An open cooling bath in a laboratory chiller, holding water with glycol or ethanol down to −20 °C, needs a loose cover that one hand lifts off and that lets the bath breathe. It lies on a rubber ring of 150 mm bore whose flat upper face reaches 161 mm diameter; measured from that face, a pipe in the bath comes up to 19 mm below and the liquid to about 38 mm below. A separate handle stands on the cover, held by two 2.9 mm tapping screws from underneath, 47 mm either side of the centre. Yearly need: 1,500.

Polypropylene resists the coolant and ethanol wipes, and 1,500 a year justifies a mould. The lid weighs about 62 g (69 cm³ × 0.9 g/cm³), so its own weight holds it and it lifts with under 1 N.

It is a shallow cap, 162 mm across and 8 mm high, with top and side walls of 2.5 mm. Its rim lies on the rubber ring. A thin spigot reaches 11 mm below that rim with 0.8 to 1 mm of radial play in the 150 mm bore. It centres the lid without gripping and leads condensate back into the bath, and it ends 8 mm above the pipe's level.

The walls and spigot taper for release, and the upper edge has a 3 mm radius. Two 3.2 mm holes take the handle's screws. Polypropylene loses toughness below 0 °C, so a cold lid may crack if dropped.

CAD program (CadQuery, mm):

```python
"""Lid."""

import cadquery as cq

SMALL_CLEAR = 3.2
BATH_MOUTH = 150
LID_D = 162
LID_HEIGHT = 8
LID_WALL = 2.5
HANDLE_SCREWS = [(x, 0) for x in (-47, 47)]


def turned(*points):
    """A body of revolution from (radius, z) corners."""
    return cq.Workplane("XZ").polyline(points).close().revolve(360, (0, 0), (0, 1))


r, spigot, under = LID_D / 2, BATH_MOUTH / 2 - 0.8, LID_HEIGHT - LID_WALL
lid = turned((0, 0), (r, 0), (r - 0.3, LID_HEIGHT), (0, LID_HEIGHT)).edges(">Z").fillet(3)
lid = lid.cut(turned((0, 0), (r - LID_WALL, 0), (r - LID_WALL - 0.2, under), (0, under)))
lid = lid.union(
    turned((spigot + 0.1, under), (spigot - 0.2, -9), (spigot - 0.8, -11), (spigot - 1.5, -11), (spigot - 1.9, under))
)  # spigot
lid = lid.faces(">Z").workplane(origin=(0, 0, 0)).pushPoints(HANDLE_SCREWS).hole(SMALL_CLEAR)

result = lid
```
